A sliding hatch closes the loading opening in a centrifuge's lid. This is its structural base. If the rotor bursts, it must hold up to 30 kN from below, together with a channel-shaped rib welded across its top.

Datum: the middle of its underside, y along the slide.

- Rails: faces at x ±107, with grooves 12 mm deep from z 0 to 4.3, open along y. Metal keepers above the rails hold them down.
- Opening below: 168 mm square, with a rubber lip that presses on the underside.
- Rib: 202 mm long in x and 70 mm wide, from z 4 to 32.
- Sheet cover on top: inside faces at y ±106.5 and z 35.5. Its M3 screws come in through front and rear at x ±60, z 18.5. Its sides stand on the base at x ±106.
- Cold, wet underside, wiped with disinfectant.
- 200 a year.

The groove sets the thickness: 4 mm runs in 4.3 mm. A flat plate that thick would fail. With 30 kN at the middle of a 214 mm span it would see 30,000 × 214 / 4 / 565 mm³ = 2,800 MPa. So front and rear are folded up into 27 mm flanges, which share the bending with the welded rib.

Stainless 304 suits the wet underside, welds to the rib and needs no paint where it slides. It is laser cut, folded with a 5 mm inside radius, and passivated after welding.

Wings at both sides reach x ±118.7, so 11.7 mm lies in each groove with 0.3 mm to spare. They are 190 mm long; at 30 kN, pressed on the rail's edge 7 mm from the folded body, they see 15,000 × 7 / 507 mm³ = 207 MPa, about the steel's yield. They stop short of the flanges, which leaves the bends free.

The flanges stand at y ±106.2, 0.3 mm inside the cover, and carry the four M3 threads for its screws.

The part in CadQuery (millimetres):

```python
"""Hatch plate."""

import cadquery as cq

LID_T = 1.5
HATCH_SIZE = (212, 216)
HATCH_Z = 613.5
HATCH_PLATE_T = 4
HATCH_WING = 118.7
HATCH_PLAY = 0.3  # between plate and cover
HATCH_SCREW_X, HATCH_SCREW_Z = 60, 632

y, t = HATCH_SIZE[1] / 2 - LID_T - HATCH_PLAY, HATCH_PLATE_T
length, height = HATCH_SIZE[0] - 12, 27
bend = t + 1

inside = (
    cq.Workplane("XY", origin=(0, 0, t))
    .box(length, 2 * (y - t), height - t, centered=(True, True, False))
    .faces("<Z").edges("|X").fillet(bend)
)
wings = (
    cq.Workplane("XY")
    .box(2 * HATCH_WING, 2 * (y - 2 * t - 3), t, centered=(True, True, False))
    .edges("|Z").fillet(3)
)
screw_holes = (
    cq.Workplane("XZ", origin=(0, 0, HATCH_SCREW_Z - HATCH_Z))
    .pushPoints([(-HATCH_SCREW_X, 0), (HATCH_SCREW_X, 0)])
    .circle(3 / 2)
    .extrude(HATCH_SIZE[1] / 2, both=True)
)

plate = (
    cq.Workplane("XY")
    .box(length, 2 * y, height, centered=(True, True, False))
    .faces("<Z").edges("|X").fillet(bend + t)
    .cut(inside)
    .union(wings)
    .cut(screw_holes)
)

result = plate
```
